- Leads four wires, each 2.2 mm across, out of a motor's metal cover. Datum: the cover's outer face and the stator face that closes the slot.
- Slot: 11 mm wide at the stator, narrowing by 3° a side, 15.5 mm long with 1 mm corners. The wall is 2.5 mm thick at the stator and 2.8 at the closed end.
- The grommet slides in as the stator closes the slot.
- Inside, a circuit board lies 6.5 to 7.5 mm from the stator, its edge 5.8 mm below the outer face. The wires come from its far side. A rib starts 7.8 mm to one side of the slot's centreline.
- Outside, an M3 earth screw sits 11 mm to that same side. Up to 5 mm may stand proud.
- A cable tie round the wires, with a head 4.5 mm wide, must find a stop inside against pulls.
- No gap of 1 mm or more; -20 to +50 °C outside, hotter within.
- 30,000 a year.

The piece has to seal a slot, grip wires and take a pull, so it is one EPDM moulding shaped like an H. A 16 × 17 mm flange, 1.5 mm thick, covers the slot outside. A 14 mm wide tab, 1.2 mm thick, sits behind the wall, 0.8 mm clear of the rib, and gives the cable tie its stop.

The neck between them is 0.1 mm larger than the slot on each side, so it seals as it slides home. It is 2.6 mm long, which pinches the wall toward the closed end.

The passage opens at 7 mm and narrows to 4.8. Four 2.2 mm wires in a square need a 5.3 mm circle, so the rubber squeezes them. The wide mouth lets them bend as they leave.

The mould parts along the passage, and a pin forms the hole.

The model, in CadQuery:

```python
"""Grommet. z = 0 lies on the cover's outer face, and y = 0 against the stator."""

import math
import cadquery as cq

FRAME = 86
REAR_L = 18
CAST_R = 1
ROOM_FLATS = 81
REAR_WALL = 2.5
GROMMET_W, GROMMET_L, GROMMET_T, GROMMET_SETBACK = 16, 17, 1.5, 0.5
MOUTH_D = 7
MOUTH_AT = 11
LEAD_SLOT_W, LEAD_SLOT_DRAFT = 11, 3
THROAT_D, TAB_W, TAB_T, GROMMET_SQUEEZE = 4.8, 14, 1.2, 0.1
REAR_ROOM_DEPTH = REAR_L - REAR_WALL


def tan(degrees):
    return math.tan(math.radians(degrees))


def lead_slot(grow=0):
    """The slot for the grommet, seen from above: open toward the stator (y = 0), closed at the far end."""
    mouth = LEAD_SLOT_W / 2 + grow
    floor = mouth - REAR_ROOM_DEPTH * tan(LEAD_SLOT_DRAFT)
    return (
        cq.Sketch()
        .polygon([(-mouth, 0), (-floor, -REAR_ROOM_DEPTH), (floor, -REAR_ROOM_DEPTH), (mouth, 0), (-mouth, 0)])
        .vertices("<Y")
        .fillet(CAST_R)
        .reset()
    )


GROMMET_NECK = (FRAME - ROOM_FLATS) / 2 + GROMMET_SQUEEZE


def grommet_passage():
    """It narrows until it grips the four leads."""
    return (
        cq.Workplane("XZ", origin=(0, -MOUTH_AT, 0))
        .polyline([(0, GROMMET_T), (MOUTH_D / 2, GROMMET_T), (MOUTH_D / 2 - 0.1, 0), (THROAT_D / 2, -GROMMET_NECK),
                   (THROAT_D / 2, -GROMMET_NECK - TAB_T), (0, -GROMMET_NECK - TAB_T)])
        .close()
        .revolve(360, (0, 0), (0, 1))
    )


flange = (
    cq.Workplane("XY")
    .center(0, -GROMMET_SETBACK - GROMMET_L / 2)
    .rect(GROMMET_W, GROMMET_L)
    .extrude(GROMMET_T)
    .edges("|Z")
    .fillet(1)
    .faces(">Z")
    .edges()
    .fillet(0.4)
)

# Neck in the slot, and the tab behind the wall
neck = cq.Workplane("XY").placeSketch(lead_slot(GROMMET_SQUEEZE)).extrude(-GROMMET_NECK)
tab = (
    cq.Workplane("XY", origin=(0, 0, -GROMMET_NECK))
    .center(0, -(REAR_ROOM_DEPTH - CAST_R) / 2)
    .rect(TAB_W, REAR_ROOM_DEPTH - CAST_R)
    .extrude(-TAB_T)
    .edges("|Z")
    .fillet(1)
)

result = flange.union(neck).union(tab).cut(grommet_passage())
```
